Each axis of a camera head has a worm whose bearings this block holds. From the worm's axis and the wheel's mid-plane (x to the wheel, y along the worm, z along the wheel's axis): the wheel is 51 mm across with its centre at x 30; the worm's thread is 14 mm across and 20 mm long; the bearings, 5 x 16 x 5, fill y −26 to −21 and 19 to 24. The block is screwed to a plate at y −26 by M3 screws at x −10.5, z ±6.5. An encoder head 16 mm wide needs a seat at z −7.3 with M3 threads at x −13, y ±4.2, and a circuit board needs one M3 thread at the rear, at x −13, z 5. Walls and neighbouring pieces lie at x −22.5, z −11 and z 11, the corner between the walls at x −25 and z 12 has a radius of 9.5 mm, and the block must back off 5.8 mm. Thrust reaches 333 N; 120 a year.

The two bearings must line up while the wheel reaches in between them, which calls for a stiff C. It is milled from 6061, and both 16 mm seats are bored from the front in one pass. The rear seat ends at a 2 mm shoulder with a 13 mm hole; the plate itself closes the front one.

The block is 26.5 x 20 x 52 mm, small enough to back off between its neighbours. The mouth is 36 mm long, from y −19 to 17. The wheel's rim is 15.8 mm to either side where it enters, so 1.2 mm stays free at the tighter end. The 7.5 mm spine clears the worm's thread by 2 mm.

Thrust of 333 N acts 12.75 mm from the spine's middle, which makes 4246 N mm. The teeth's 20 degree flanks also push the worm off the wheel with 121 N. With the thrust's tilt, 6 mm off the worm's axis, the rear bearing takes (333 x 6 + 121 x 23.5) / 45 = 108 N sideways, 30 mm from the front edge of the encoder's pocket, which adds 3230 N mm there. With that pocket taken out, the spine is 17.3 mm high and sees about 49 MPa from bending and pull, far below yield.

That pocket, 2.7 mm deep and 17 mm wide, sinks the encoder head into the spine, so its distance from the wheel comes from a machined face.

CAD program (build123d, mm):

```python
"""Worm carrier."""

from build123d import *

PITCH = {3: 0.5, 4: 0.7, 5: 0.8, 6: 1.0, 8: 1.25}
TAP_DRILL = {3: 2.5, 4: 3.3, 5: 4.2, 6: 5.0, 8: 6.8}
SNUG = 0.02  # half of it comes off the 16 mm seats round the bearings' outer rings (N7)
BEARINGS = {"6003": (17, 35, 10), "7006": (30, 55, 13), "6805": (25, 37, 7), "625": (5, 16, 5)}  # ISO 15: bore, outside, width
WEB_Y = -26
WHEEL_FACE = 8
WORM_SPAN = 21
WORM_BLOCK, WORM_BLOCK_BACK, WORM_BLOCK_SPINE, WORM_BLOCK_BOLT, WORM_GAP = (26.5, 20, 52), -16.5, -13, (-10.5, 6.5), (19, 36)
WORM_BLOCK_R = 2
WORM_HOLE = 13
ENCODER_RING = (39, 48, 3)
ENCODER_GAP = 0.3
READER_W, READER_Z = 16, -WHEEL_FACE / 2 - ENCODER_RING[2] - ENCODER_GAP
READER_BOLTS = [(WORM_BLOCK_SPINE, y) for y in (-4.2, 4.2)]
UP = (0, 0, 1)
AFT = (0, 1, 0)
FORE = (0, -1, 0)
ON_BASE = (Align.CENTER, Align.CENTER, Align.MIN)
CUT = Mode.SUBTRACT


def level(z):
    return Plane.XY.offset(z)


def facing_fore(y):
    """Sketch x and y are x and z; it extrudes toward -y."""
    return Plane.XZ.offset(-y)


def slab(plane, w, h, t, r=0, at=((0, 0),), mode=Mode.ADD):
    """Extrudes rectangles with corner radius r."""
    with BuildSketch(plane) as sketch:
        with Locations(*at):
            if not r:
                Rectangle(w, h)
            elif 2 * r == min(w, h):
                SlotOverall(max(w, h), min(w, h), rotation=90 * (h > w))
            else:
                RectangleRounded(w, h, r)
    extrude(sketch.sketch, t, dir=plane.z_dir, mode=mode)


def rod(points, way, d, length, mode=Mode.ADD):
    with Locations(*[Plane(p, z_dir=way) for p in points]):
        Cylinder(d / 2, length, align=ON_BASE, mode=mode)


def hole(points, way, d, depth):
    rod(points, way, d, depth, CUT)


def blind_thread(points, way, size, depth):
    hole(points, way, size, depth)
    hole(points, way, TAP_DRILL[size], depth + 3 * PITCH[size])


BLOCK_BOLTS = [(WORM_BLOCK_BOLT[0], WEB_Y, s * WORM_BLOCK_BOLT[1]) for s in (-1, 1)]
BLOCK_REAR = WEB_Y + WORM_BLOCK[2]
BLOCK_BOARD_BOLT = (WORM_BLOCK_SPINE, BLOCK_REAR, 5)
WORM_END = WORM_SPAN + 3
WORM_SEAT = BEARINGS["625"][1] - SNUG / 2

w, h, l = WORM_BLOCK
with BuildPart() as block:
    slab(facing_fore(BLOCK_REAR), w, h, l, WORM_BLOCK_R, [(WORM_BLOCK_BACK + w / 2, 0)])
    slab(level(-h / 2), 2 * WORM_GAP[0], WORM_GAP[1], h, 4.5, [(WORM_BLOCK_BACK + w, -1)], CUT)
    hole([(0, WEB_Y, 0)], AFT, WORM_SEAT, WORM_END - WEB_Y)
    hole([(0, WEB_Y, 0)], AFT, WORM_HOLE, l)
    blind_thread(BLOCK_BOLTS, AFT, 3, 7)
    blind_thread([BLOCK_BOARD_BOLT], FORE, 3, 7)
    slab(level(READER_Z), w, READER_W + 1, -h, at=[(WORM_BLOCK_BACK, 0)], mode=CUT)
    blind_thread([(x, y, READER_Z) for x, y in READER_BOLTS], UP, 3, 6.5)

result = block.part
```
